In a brush cutter's angle gearbox, a bevel wheel drives the cutting spindle. Heights in mm along the spindle, from the point where the shaft's and spindle's axes cross.

- Pinion: 13 straight teeth, module 1.25, 20° pressure angle, face 5.5; the axes stand 65° apart. Reduction between 1.4 and 1.5.
- Spindle: 7.98 across from height 3.5 to 17, with an 11.4 shoulder at 3.5 and a 3 mm cross hole at 7.
- A 607 bearing's inner ring sits on top, at 17.
- Casing: radius 13.5 at height 14.8, closing to 11 at 16.9.
- Torque 6.9 N·m in a jam, up to 6,200 rpm, in grease.
- 40,000 a year.

Only 19 teeth give a ratio within the limits: 19 / 13 = 1.46. With the axes 65° apart, the wheel's pitch cone comes to 39.3°, and its teeth reach a radius of 12.5, inside the casing.

In a jam the teeth carry 6.9 N·m at a mean radius of 10.1, or about 680 N. Over a 5.5 mm face and a mean module of 1.07, that bends them at roughly 340 MPa. So the wheel is 16MnCr5, hardened. Straight teeth leave a mould along the axis, so at this volume it is moulded from powder instead of cut, and only the 8 mm bore is ground.

The hub fills the space from the spindle's shoulder to the bearing, which fixes the wheel's height without shims. Below the teeth it is 12.8 across, leaving 2.4 mm of wall where the 3 mm cross pin passes. Above them it slims to 10.8, so that it bears only on the bearing's inner ring.

The part in FreeCAD (millimetres):

```python
"""Bevel wheel."""

import math
import FreeCAD as App
import Part
from FreeCAD import Vector

HEAD_TILT = 25
MODULE, PINION_TEETH, WHEEL_TEETH, FACE_W, BACKLASH = 1.25, 13, 19, 5.5, 0.2
WHEEL_BORE = 8
WHEEL_HUB_Z = 3.5
CROSS_PIN_Z = 7
TOP_BEARING_Z = 17

SHAFT_ANGLE = math.radians(90 - HEAD_TILT)  # the wheel lies above the pinion, so that the head turns anticlockwise, seen from above
PINION_CONE = math.atan(math.sin(SHAFT_ANGLE) / (WHEEL_TEETH / PINION_TEETH + math.cos(SHAFT_ANGLE)))
WHEEL_CONE, CONE_L = SHAFT_ANGLE - PINION_CONE, MODULE * PINION_TEETH / 2 / math.sin(PINION_CONE)


def on_back_cone(cone, height, share=1):
    """(r, z) at a height above the pitch cone at the teeth's heel, or at a share of that distance from the apex."""
    return share * (CONE_L * math.sin(cone) + height * math.cos(cone)), share * (CONE_L * math.cos(cone) - height * math.sin(cone))


def crown(cone):
    """The two ends of the land that blunts the teeth's outer corner."""
    r, z = on_back_cone(cone, MODULE)
    return [(r - 0.3, z - 0.3 * z / r), (r - 0.31, z + 0.31 * math.tan(cone))]


def involute(a):
    return math.tan(a) - a


def tooth_gap(cone, toe):
    """The space between two straight bevel teeth of 20 degrees, on the +x side, apex at the origin."""
    pitch_r = CONE_L * math.tan(cone)
    base_r = pitch_r * math.cos(math.radians(20))
    gap = (math.pi * MODULE + BACKLASH) / 4 / pitch_r - involute(math.radians(20))
    flank = [
        (h, (pitch_r + h) * (gap + involute(math.acos(min(1, base_r / (pitch_r + h))))))
        for h in (-1.2 * MODULE, 0, 1.2 * MODULE)
    ]
    flank[0] = (flank[0][0], flank[0][1] - 0.05)  # draft below the base circle
    wires = []
    for share in (toe - 0.04, 1.05):
        left, right = [], []
        for h, w in flank:
            r, z = on_back_cone(cone, h, share)
            a = w * share / r
            left.append(Vector(r * math.cos(a), r * math.sin(a), z))
            right.append(Vector(r * math.cos(a), -r * math.sin(a), z))
        wires.append(
            Part.Wire(
                [
                    Part.Arc(*left).toShape(),
                    Part.LineSegment(left[2], right[2]).toShape(),
                    Part.Arc(*right[::-1]).toShape(),
                    Part.LineSegment(right[0], left[0]).toShape(),
                ]
            )
        )
    return Part.makeLoft(wires, True, True)


WHEEL_HEEL = on_back_cone(WHEEL_CONE, -2 * MODULE)
TOE = 1 - FACE_W / CONE_L
ROOT = on_back_cone(WHEEL_CONE, -1.5 * MODULE, TOE)
HUB_R = 12.8 / 2

# blank with its drafted hub and its bore
profile = [
    (WHEEL_BORE / 2, WHEEL_HUB_Z),
    (HUB_R, WHEEL_HUB_Z),
    (HUB_R + (ROOT[1] - WHEEL_HUB_Z) * math.tan(math.radians(0.6)), ROOT[1]),
    ROOT,
    on_back_cone(WHEEL_CONE, MODULE, TOE),
    *crown(WHEEL_CONE),
    WHEEL_HEEL,
    (5.45, WHEEL_HEEL[1]),
    (5.4, TOP_BEARING_Z),
    (WHEEL_BORE / 2, TOP_BEARING_Z),
]
outline = Part.makePolygon([Vector(r, 0, z) for r, z in profile + profile[:1]])
blank = Part.Face(outline).revolve(Vector(0, 0, 0), Vector(0, 0, 1), 360)

# teeth
gap = tooth_gap(WHEEL_CONE, TOE)
gaps = [
    gap.rotated(Vector(0, 0, 0), Vector(0, 0, 1), 360 / WHEEL_TEETH * i)
    for i in range(WHEEL_TEETH)
]
wheel = blank.cut(gaps)

# cross pin hole
cross_pin_hole = Part.makeCylinder(3 / 2, 2 * 8, Vector(0, -8, CROSS_PIN_Z), Vector(0, 1, 0))

result = wheel.cut(cross_pin_hole)
Part.show(result)
```
